The highest lidar of a patrol vehicle must stand over a dome antenna, 152 mm wide and 58 mm high, in the middle of the roof head's flat top. From that centre, M5 studs stand up 7 mm at x = ±40, y = ±120 mm, on pillars that are turned from below, inside the head; the lidar, 0.9 kg, 103 mm high and 101 mm wide at its base, must sit 107 mm up, with screws into M5 threads at x = ±34 and its lead coming out below. A branch may push it sideways with 200 N, rain and sun reach everything, and 40 supports are needed a year.

A single post has no place, since the antenna takes the middle. A strip bent into a bridge spans it and leaves 46 mm above the dome.

The strip is 5052 sheet, 3 mm thick and 100 mm wide, which is enough for the screws and about as wide as the lidar's base. With the feet taken as hinges, each leg carries 100 N over 107 mm; on 150 mm³ that is 71 MPa. A branch at the lidar's top, 103 mm above the strip, bends the flat more: half of 200 N × 103 mm, or 10,300 N·mm, goes to each side, and the holes on the middle line leave 71 mm of width, or 107 mm³, which makes 97 MPa. Both are well under the sheet's yield of about 190 MPa.

The feet turn inward and take pressed-in nuts for the studs. The upper corners are bent to a wide 122 mm radius. That leaves a flat only 48 mm across under the lidar, so its base overhangs on two sides; the screws lie on the flat's middle line. An 18 mm hole passes the lead. The metal shades part of the antenna's sky, so reception has to be tried.

The model, in CadQuery:

```python
"""Arch. Heights count from the ground: the head's flat top, from which the brief measures, lies at z = 1840."""

import cadquery as cq

SKIN = 3  # thickness of the strip
HEAD_Z = 1840
ARCH_Y = 146
ARCH_W = 100
ARCH_Z = 1947
ARCH_R = 122
CLEAR = {3: 3.4, 4: 4.5, 5: 5.5, 6: 6.6, 8: 9, 10: 11, 12: 13.5}  # ISO 273 clearance holes
CLINCH_HOLE = {5: 6.4, 6: 8.7}
BOTH = (1, -1)


def four(x, y):
    return [(sx * x, sy * y) for sx in BOTH for sy in BOTH]


ARCH_SCREWS = four(40, ARCH_Y - 26)
LIDAR_SCREWS = [(s * 34, 0) for s in BOTH]

half = [(ARCH_Y + 2, HEAD_Z), (ARCH_Y - 36, ARCH_Z)]
arch = (
    cq.Workplane("YZ")
    .polyline([*half, *[(-y, z) for y, z in half[::-1]]])
    .close()
    .extrude(ARCH_W / 2, both=True)
    .edges("|X").edges("<Z").fillet(6)
    .edges("|X").edges(">Z").fillet(ARCH_R)
    .faces("<X or >X").shell(-SKIN)
)

# the gap between the two feet
gap = cq.Workplane("XY", origin=(0, 0, HEAD_Z)).box(
    ARCH_W, 2 * (ARCH_Y - 40), SKIN, centered=(True, True, False)
)
arch = arch.cut(gap)

foot = cq.Workplane("XY", origin=(0, 0, HEAD_Z))
top = cq.Workplane("XY", origin=(0, 0, ARCH_Z))
arch = (
    arch.copyWorkplane(foot)
    .pushPoints(ARCH_SCREWS).circle(CLINCH_HOLE[5] / 2).cutBlind(SKIN)
    .copyWorkplane(top)
    .pushPoints(LIDAR_SCREWS).circle(CLEAR[5] / 2).cutBlind(-SKIN)
    .copyWorkplane(top)
    .circle(18 / 2).cutBlind(-SKIN)
)

result = arch
```
